Needed: the four wings of an ornamental dragonfly that hangs and turns in the wind. Datum is the vertical hanging axis.

- At least 150 mm across, and inside a circle of 100 mm radius about the axis, because a neighbour turns alongside.
- A hollow body lies on top along the centre line. Its foot is up to 15.6 mm wide there and needs a flat seat.
- A 1.5 mm wire passes through on the axis and is fixed there.
- No more than 25 g.
- Tooling is limited to simple dies, with no trimming after forming.
- Outdoors, aged-copper colour, safe to handle.
- 35,000 a year.

The mass limit sets the sheet. The outline covers about 5,500 mm², so 0.5 mm steel weighs 22 g and 0.6 mm would exceed 25 g. DC01 is soft enough to form in one stroke.

All four wings stay on one web, which saves joining them. The web is flat for 8 mm each side of the centre line as the body's seat, with a 1.6 mm hole on the axis. Outside it the wings fall 2.5°.

Flat sheet this thin is floppy, so each wing is crowned 2.5 mm along its length and curved across, with one raised vein running to the trailing edge. The veins are only 0.6 mm high, so the same stroke forms them.

The span is 166 mm and the farthest tip is 89 mm from the axis. Tips are rounded to 4.5 mm, and the edges are brushed. A wing held fast still bends at an estimated 2 N at its tip, to be tested.

The part in build123d (millimetres):

```python
"""Wings."""

from math import radians, tan
from build123d import *

WIRE = 1.5
SEAT = WIRE + 0.1  # the hole that the wire is brazed into
SHEET = 0.5
WING_EDGE = [  # one side: x, y, corner radius
    (-7, 0, 0), (-7, 6.5, 1.2), (-19.5, 6.5, 7), (-19, 51, 150), (-7.5, 94, 4.5), (3.5, 58, 100), (1.8, 21, 1.2),
    (4.5, 21, 1.2), (5.5, 53, 75), (39, 96, 4.5), (32, 59, 100), (12, 6, 6), (12, 0, 0),
]
WINGS = [  # hind and fore: root of the camber, degrees swept forward, course of the vein
    ((-7.5, 9), 0, [(0, 9), (-3, 15), (-5, 23), (-6, 35), (-10, 43), (-16, 47.5), (-22, 49)]),
    ((8.5, 9), 17, [(9.5, 9), (11, 16), (14.5, 30), (19.5, 46), (19.5, 56), (14, 61), (9, 62)]),
]
WEB, DROOP = 8, 2.5  # the wings fall by these degrees from the edge of the flat web
CAMBER, CAMBER_R, CAMBER_LENGTH, CAMBER_ARC = 2.5, 32, 90, 60
VEIN_R, VEIN_HEIGHT = 1.3, 0.6
FORM_LENGTH, FORM_WIDTH, FORM_DEPTH = 200, 110, 15  # the block that the sheet is pressed over


def plan(edge):
    """One side of a pressed piece, seen from above and below all its forms."""
    with BuildSketch(Plane.XY.offset(-FORM_DEPTH / 2)) as side:
        with BuildLine():
            rim = FilletPolyline([corner[:2] for corner in edge], radius=[corner[2] for corner in edge[1:-1]])
            Line(rim @ 1, rim @ 0)
        make_face()
    return side.sketch


def camber_at(point, root, swept):
    """How high a wing is crowned at a point of its plan."""
    across, along, _ = (Vector(point) - root).rotate(Axis.Z, swept)
    return max(0, CAMBER * (1 - (2 * along / CAMBER_LENGTH - 1) ** 2) - across**2 / (2 * CAMBER_R))


def wing_form(lift):
    """All that lies under one face of the left wings: lift is 0 for the underside and SHEET for the top."""
    foot, fall = CAMBER_R - CAMBER + lift, (FORM_WIDTH - WEB) * tan(radians(DROOP))
    droop = Pos(0, WEB) * Rot(-DROOP, 0, 0) * Pos(0, -WEB)
    with BuildPart() as form:
        with BuildSketch(Plane.YZ):
            Polygon((0, -FORM_DEPTH), (FORM_WIDTH, -FORM_DEPTH), (FORM_WIDTH, lift - fall), (WEB, lift), (0, lift), align=None)
        extrude(amount=FORM_LENGTH / 2, both=True)
        for root, swept, _ in WINGS:
            span = Plane(droop * Pos(*root, CAMBER - CAMBER_R) * Rot(0, 0, 90 - swept) * Rot(90 - CAMBER_ARC / 2, 0, 0))
            with BuildSketch(span):
                with BuildLine():
                    ThreePointArc((0, foot), (CAMBER_LENGTH / 2, CAMBER_R + lift), (CAMBER_LENGTH, foot))
                    Polyline((0, foot), (-CAMBER, foot - CAMBER), (CAMBER_LENGTH + CAMBER, foot - CAMBER), (CAMBER_LENGTH, foot))
                make_face()
            revolve(axis=Axis(span.origin, span.x_dir), revolution_arc=CAMBER_ARC)
        for root, swept, vein in WINGS:
            rises = [-VEIN_HEIGHT / 2] + [VEIN_HEIGHT] * (len(vein) - 1)  # a vein runs out at the root
            with BuildLine() as course:
                Spline([(droop * Pos(*point, camber_at(point, root, swept) + rise - VEIN_R)).position for point, rise in zip(vein, rises)])
            with BuildSketch(Plane(course.line @ 0, z_dir=course.line % 0)):
                Circle(VEIN_R + lift)
            sweep(path=course.line)
    return form.part


top, underside = wing_form(SHEET), wing_form(0)
with BuildPart() as wings:
    extrude(plan(WING_EDGE), amount=FORM_DEPTH, dir=(0, 0, 1))
    add(top, mode=Mode.INTERSECT)
    add(underside, mode=Mode.SUBTRACT)
    mirror(about=Plane.XZ)
    Hole(SEAT / 2)

result = wings.part
```
